We need the mounting half of a small gearmotor case, 100,000 a year, for indoor robots. Distances run from the nose and outward from the middle plane. The other half, 80 × 35 mm in outline, meets it 1.5 mm beyond the middle, held by four 2.2 mm tapping screws at 67 × 18.6 mm.

It holds an 8 × 4 mm bush for a 4 mm through shaft at 17 mm, inner face 12.25 mm out, and a 2 mm gear pin at 29.95 mm, ending 12.9 to 13.5 mm out, whose gear stops 11.05 mm out. The 23.8 × 30.5 mm motor starts at 40.4 mm, with a 3 × 10 mm vent 8.5 mm behind its face. A gear sweeps to 39.8 mm, and a 4.8 mm grommet leaves the tail at the joint. Just ahead of the motor, a tongue on the other half, 12.4 mm wide, holds the motor's 6.15 mm front boss and reaches 1.5 mm out.

Four M4 bolts at 12.5 mm pitch sit 25 mm from the shaft axis, centred at 38 mm. Wheel hubs 28.25 mm either side take 20 N.

The bolts and the shaft are parallel, so the half is moulded in ABS and drawn along them, without slides. Walls are 2.2 mm.

The flange is 50 × 12.5 × 2.5 mm and lies wholly in this half, so the joint doesn't split it. The worse hub load gives 20 × 28.75 = 575 N·mm. Across the bolt row, with four 4.3 mm holes taken out, that is 17 MPa.

Two cradles hold the motor on crush ribs, which take up the can's tolerance. Ribs on the tail bosses push it forward against the bulkhead, and an 8 × 2.8 mm key in the vent stops it turning. The bulkhead has a 13 mm gap, because the gear sweeps through its plane and the other half's tongue enters it, with 0.3 mm to spare on each side.

The bush presses between six crush ribs in an 8.1 mm seat. The gear pin sits in a blind hole 2.3 mm deep. A lip 1 mm thick and 1.2 mm high locates the other half and holds grease. The grommet's seat is 4.3 mm, which squeezes it by 0.5 mm.

The model, in FreeCAD:

```python
"""Base."""

from math import cos, radians, sin, sqrt, tan
import FreeCAD as App
import Part
from FreeCAD import Vector

case_length, case_height, case_width = 80, 35, 30.5
corner, face_corner, bevel, edge_radius = 3, 2.5, 4, 0.4
draft, rib_draft = 1.5, 0.6
wall = 2.2
seam_offset, seam_break, seam_step = 1.5, 0.1, 0.2
panel_rim, panel_depth, panel_corner, panel_slope, land_width = 1.6, 0.8, 2, 15, 16
ring_d, ring_height = 15, 1
collar_d, collar_end_z, collar_radius = 10, 20, 0.5
lead_in = 0.3
axis_height = case_height / 2
face_z = case_width / 2
floor_z = face_z - panel_depth - wall
lip_width = 1
lip_height = 1.2
rib_root, tie_drop, root_radius = 1.4, 2, 0.4
pocket_width, pocket_length, pocket_radius, pocket_depth = 13, 24, 2, 1
flange_x, flange_length, flange_height, flange_thickness, flange_corner = 38, 50, 12.5, 2.5, 3
flange_z = -0.75
bolt_d, bolt_pitch, bolt_count, bolt_height = 4.3, 12.5, 4, 7.5
screw_span_x = 67
screw_span_y = 18.6
boss_d = 4.4
pilot_d = 1.8
screw_spots = [(case_length / 2 + i * screw_span_x / 2, j * screw_span_y / 2) for i in (-1, 1) for j in (-1, 1)]
output_x = 17
bush_d = 8
bush_length = 4
bush_seat_d = 8.1
collar_bore = 4.6
crush, crush_rib_d, bush_ribs = 0.05, 0.8, 6
centre_distance = 12.95
pin_x = output_x + centre_distance
pin_boss_d = 4.4
pin_boss_flare = 15
pin_seat_d = 2.04
base_seat_depth = 2.3
base_boss_z = 11.2
motor_x = 40.4
motor_d = 23.8
motor_length = 30.5
can_wall = 0.8
vent_from, vent_length, vent_width, key_length = 8.5, 10, 3, 8
cradle_xs, cradle_play, cradle_rib_d, cradle_rib_angle, key_play = (46, 66), 0.2, 2, 45, 0.2
bulkhead_gap = 13
motor_end_x = motor_x + motor_length
grommet_d = 4.8
grommet_squeeze = 0.5
z_axis = Vector(0, 0, 1)


def polygon(points):
    """A flat face with these corners."""
    return Part.Face(Part.makePolygon(points + points[:1]))


def turned(points):
    """A solid of revolution about z from (radius, z) corners."""
    return polygon([Vector(r, 0, z) for r, z in points]).revolve(Vector(0, 0, 0), z_axis, 360)


def taper(length):
    """What the draft of a rib, boss or core pin comes to over this length."""
    return length * tan(radians(rib_draft))


def bore(d, z0, z1, mouth=0.2):
    """A parallel through bore with a lead-in at both ends."""
    r = d / 2
    return turned([(0, z0), (r + mouth, z0), (r, z0 + mouth), (r, z1 - mouth), (r + mouth, z1), (0, z1)])


def cored_hole(d, depth, mouth):
    """A drafted hole up from z = 0, with a lead-in."""
    return turned([(0, 0), (d / 2 + mouth, 0), (d / 2, mouth), (d / 2 - taper(depth), depth), (0, depth)])


def outline(z, inset, clip):
    """The corners of the case's eight-sided outline at height z."""
    x0, x1, y = inset, case_length - inset, axis_height - inset
    return [
        Vector(x0 + clip, -y, z), Vector(x1 - clip, -y, z),
        Vector(x1, clip - y, z), Vector(x1, y - clip, z),
        Vector(x1 - clip, y, z), Vector(x0 + clip, y, z),
        Vector(x0, y - clip, z), Vector(x0, clip - y, z),
    ]


def inner_corner(inset):
    return corner - 2 * inset * tan(radians(22.5))


def even_clip(clip, inset):
    """The clip that is left when all eight sides move in by the same distance."""
    return clip - (2 - sqrt(2)) * inset


def lean(seam, z):
    return (z - seam) * tan(radians(draft))


def faceted(*sections):
    """The convex flat-sided solid through these outlines, each a list of corners."""
    corners = [point for section in sections for point in section]
    centre = sum(corners, Vector(0, 0, 0)) * (1 / len(corners))
    faces = [polygon(sections[0])]
    for low, high in zip(sections, sections[1:]):
        for i in range(len(low)):
            faces.append(polygon([low[i - 1], low[i], high[i], high[i - 1]]))
    faces.append(polygon(sections[-1]))
    # All faces look outwards
    for face in faces:
        if face.normalAt(0, 0).dot(face.CenterOfMass - centre) < 0:
            face.reverse()
    return Part.Solid(Part.Shell(faces))


def drafted_bar(x, y, length, width, z0, z1, slope):
    """A bar centred on (x, y), with its full size at z0 and drafted towards z1."""
    sections = []
    for z in (z0, z1):
        inset = abs(z - z0) * tan(radians(slope))
        a, b = length / 2 - inset, width / 2 - inset
        sections.append([Vector(x - a, y - b, z), Vector(x + a, y - b, z), Vector(x + a, y + b, z), Vector(x - a, y + b, z)])
    return faceted(*sections)


def arch(x, z, r, drop, length):
    """A half-round tunnel along x, with straight sides down from its centre."""
    left, right = Vector(x, -r, z), Vector(x, r, z)
    low_left, low_right = Vector(x, -r, z - drop), Vector(x, r, z - drop)
    wire = Part.Wire([
        Part.Arc(right, Vector(x, 0, z + r), left).toShape(),
        Part.LineSegment(left, low_left).toShape(),
        Part.LineSegment(low_left, low_right).toShape(),
        Part.LineSegment(low_right, right).toShape(),
    ])
    return Part.Face(wire).extrude(Vector(length, 0, 0))


def skin(seam):
    """A solid case half, from its seam to its broad face."""
    shoulder = face_z - bevel
    inset = lean(seam, shoulder)
    solid = faceted(outline(seam, 0, corner), outline(shoulder, inset, corner), outline(face_z, inset + bevel, face_corner))
    return solid.makeFillet(edge_radius, [e for e in solid.Edges if e.CenterOfMass.z > seam + seam_break])


def room(seam, thickness=wall, top=floor_z):
    """The hollow of a case half behind a wall of that thickness."""
    shoulder = face_z - bevel - thickness * tan(radians(22.5))
    inset, clip = thickness + lean(seam, shoulder), inner_corner(thickness)
    return faceted(outline(seam, thickness, clip), outline(shoulder, inset, clip), outline(top, inset + top - shoulder, clip))


def ribs_and_bosses(seam, pin_boss_z):
    """Motor cradles, bulkhead, screw bosses with their ties, and the gear pin's boss."""
    root_z = floor_z + lead_in
    bars = [drafted_bar(x, 0, rib_root, case_height, root_z, seam, rib_draft) for x in (*cradle_xs, motor_x - rib_root / 2)]
    # The cradles take the motor's can, and clamp it on two crush ribs each as the case is screwed shut
    can = arch(motor_x + rib_root, 0, motor_d / 2 + cradle_play / 2, motor_d, motor_length)
    rib_r = (motor_d + cradle_rib_d) / 2 - crush
    for side in (-1, 1):
        y, z = side * rib_r * sin(radians(cradle_rib_angle)), rib_r * cos(radians(cradle_rib_angle))
        can = can.cut(Part.makeCylinder(cradle_rib_d / 2, motor_length, Vector(motor_x + rib_root, y, z), Vector(1, 0, 0)))
    parts = [bar.cut(can) for bar in bars]
    for x, y in screw_spots:
        boss = Part.makeCone(boss_d / 2, boss_d / 2 + taper(root_z - seam), root_z - seam, Vector(x, y, seam))
        parts.append(boss.rotated(Vector(x, y, seam), z_axis, 90))
        end_x = 0 if x < case_length / 2 else case_length
        parts.append(drafted_bar((x + end_x) / 2, y, abs(x - end_x), rib_root, root_z, seam + tie_drop, rib_draft))
    flare = (root_z - pin_boss_z) * tan(radians(pin_boss_flare))
    parts.append(Part.makeCone(pin_boss_d / 2, pin_boss_d / 2 + flare, root_z - pin_boss_z, Vector(pin_x, 0, pin_boss_z)))
    ribs = parts[0].multiFuse(parts[1:])
    return ribs.common(room(seam, wall / 2, root_z))


def lead_notch(seam):
    """The round seat of the grommet in the tail wall."""
    return arch(case_length - 2 * wall, seam, (grommet_d - grommet_squeeze) / 2, wall, 3 * wall)


def bush_seat():
    """The room for a bush between its crush ribs, with a lead-in."""
    mouth_z, crest_r = floor_z + pocket_depth, bush_d / 2 - crush
    length = bush_length - pocket_depth
    seat = Part.makeCylinder(bush_seat_d / 2, length, Vector(0, 0, mouth_z))
    rib = Part.makeCylinder(crush_rib_d / 2, length, Vector(crest_r + crush_rib_d / 2, 0, mouth_z))
    for i in range(bush_ribs):
        seat = seat.cut(rib.rotated(Vector(0, 0, 0), z_axis, i * 360 / bush_ribs))
    mouth = Part.makeCone(crest_r + lead_in, crest_r - lead_in, 2 * lead_in, Vector(0, 0, mouth_z))
    return seat.fuse(mouth.rotated(Vector(0, 0, 0), z_axis, 180 / bush_ribs))


def shaft_collar():
    """Ring and collar round the shaft."""
    centre = Vector(output_x, 0, face_z)
    ring_z = face_z + ring_height
    ring = Part.makeCylinder(ring_d / 2, ring_height, centre)
    ring = ring.makeFillet(edge_radius, [e for e in ring.Edges if e.CenterOfMass.z > ring_z - 0.01])
    height = collar_end_z - face_z
    collar = Part.makeCone(collar_d / 2 + taper(height), collar_d / 2, height, centre)
    collar = collar.makeFillet(collar_radius, [e for e in collar.Edges if e.CenterOfMass.z > collar_end_z - 0.01])
    both = ring.fuse(collar).removeSplitter()
    foot = [e for e in both.Edges if abs(e.CenterOfMass.z - ring_z) < 0.01 and e.Curve.Radius < collar_d / 2 + collar_radius]
    return both.makeFillet(root_radius, foot)


def case_half(seam, pin_boss_z, pin_seat_depth):
    """What base and cover have in common."""
    # A fine step marks the seam
    step = polygon(outline(seam, -wall, corner)).extrude(Vector(0, 0, seam_break))
    step = step.cut(polygon(outline(seam, seam_step, inner_corner(seam_step))).extrude(Vector(0, 0, seam_break)))
    half = skin(seam).cut(step).cut(room(seam))
    half = half.fuse(ribs_and_bosses(seam, pin_boss_z)).removeSplitter()
    # Sunken panels on both sides of the land that carries the shaft
    panel_z = face_z - panel_depth
    inset = lean(seam, face_z - bevel) + bevel + panel_rim
    slope = panel_depth * tan(radians(panel_slope))
    panels = faceted(
        outline(face_z, inset, panel_corner),
        outline(panel_z, inset + slope, even_clip(panel_corner, slope)),
    )
    panels = panels.cut(drafted_bar(output_x, 0, land_width, case_height, face_z, panel_z, -panel_slope))
    half = half.cut(panels)
    half = half.makeFillet(edge_radius, [e for e in half.Edges if abs(e.CenterOfMass.z - panel_z) < 0.01])
    half = half.fuse(shaft_collar())
    # A pocket keeps the land's wall even; the bush stands proud in it and takes the thrust
    pocket = Part.makeBox(pocket_width, pocket_length, pocket_depth, Vector(output_x - pocket_width / 2, -pocket_length / 2, floor_z))
    pocket = pocket.makeFillet(pocket_radius, [e for e in pocket.Edges if e.BoundBox.ZLength > pocket_depth / 2])
    half = half.cut(pocket)
    half = half.cut(bore(collar_bore, floor_z, collar_end_z, 0.1).translated(Vector(output_x, 0, 0)))
    half = half.cut(bush_seat().translated(Vector(output_x, 0, 0)))
    # Blind seat of the gear pin
    r = pin_seat_d / 2
    pin_seat = turned([(0, 0), (r + lead_in, 0), (r, lead_in), (r, pin_seat_depth), (0, pin_seat_depth)])
    return half.cut(pin_seat.translated(Vector(pin_x, 0, pin_boss_z))).removeSplitter()


def flange_outline():
    """The flange with its clipped corners; its root reaches into the wall."""
    x0, x1 = flange_x - flange_length / 2, flange_x + flange_length / 2
    y0, y1 = -axis_height - flange_height, -axis_height + wall / 2
    return polygon([
        Vector(x0 + flange_corner, y0, flange_z), Vector(x1 - flange_corner, y0, flange_z),
        Vector(x1, y0 + flange_corner, flange_z), Vector(x1, y1, flange_z),
        Vector(x0, y1, flange_z), Vector(x0, y0 + flange_corner, flange_z),
    ])


seam = -seam_offset
flange = flange_outline().extrude(Vector(0, 0, flange_thickness))
flange = flange.makeFillet(edge_radius, [e for e in flange.Edges if e.CenterOfMass.y < -axis_height])
for i in range(bolt_count):
    x = flange_x + (i - (bolt_count - 1) / 2) * bolt_pitch
    flange = flange.cut(Part.makeCylinder(bolt_d / 2, 3 * flange_thickness, Vector(x, -axis_height - bolt_height, flange_z - flange_thickness)))

base = case_half(seam, base_boss_z, base_seat_depth).fuse(flange)
# The bulkhead is open in the middle for the cluster gear
gap_x = motor_x + rib_root
low, high = bulkhead_gap / 2, bulkhead_gap / 2 - lean(seam, floor_z)
gap = polygon([Vector(gap_x, -low, seam), Vector(gap_x, low, seam), Vector(gap_x, high, floor_z), Vector(gap_x, -high, floor_z)])
base = base.cut(gap.extrude(Vector(-3 * rib_root, 0, 0)))
# Crush ribs on the tail bosses push the motor against two beads on the bulkhead
r = crush_rib_d / 2
bead = turned([(0, seam), (r / 4, seam), (r, seam + 2 * crush_rib_d), (r, floor_z + lead_in), (0, floor_z + lead_in)])
for x, angle in ((motor_x - r, 180), (motor_end_x - crush + r, 0)):
    for side in (-1, 1):
        base = base.fuse(bead.rotated(Vector(0, 0, 0), z_axis, angle).translated(Vector(x, side * screw_span_y / 2, 0)))
# Lip that locates the cover and keeps the grease in
lip_inset, lip_z = wall - lip_width, seam - lip_height
lip_corner = inner_corner(lip_inset)
lip = faceted(
    outline(lip_z, lip_inset + lead_in, even_clip(lip_corner, lead_in)),
    outline(lip_z + lead_in, lip_inset, lip_corner),
    outline(seam, lip_inset, lip_corner),
)
lip = lip.cut(polygon(outline(seam, wall, inner_corner(wall))).extrude(Vector(0, 0, -lip_height)))
base = base.fuse(lip).cut(lead_notch(seam))
# Key that enters the motor's vent
key_width, key_height = vent_width - key_play, floor_z - motor_d / 2 + can_wall
key_x = motor_x + vent_from + vent_length / 2 - key_length / 2
base = base.fuse(Part.makeBox(key_length, key_width, key_height, Vector(key_x, -key_width / 2, floor_z - key_height)))
# Pilot holes of the screws
pilot = cored_hole(pilot_d, floor_z - seam, lead_in)
for x, y in screw_spots:
    base = base.cut(pilot.translated(Vector(x, y, seam)))

result = base.removeSplitter()
Part.show(result)
```
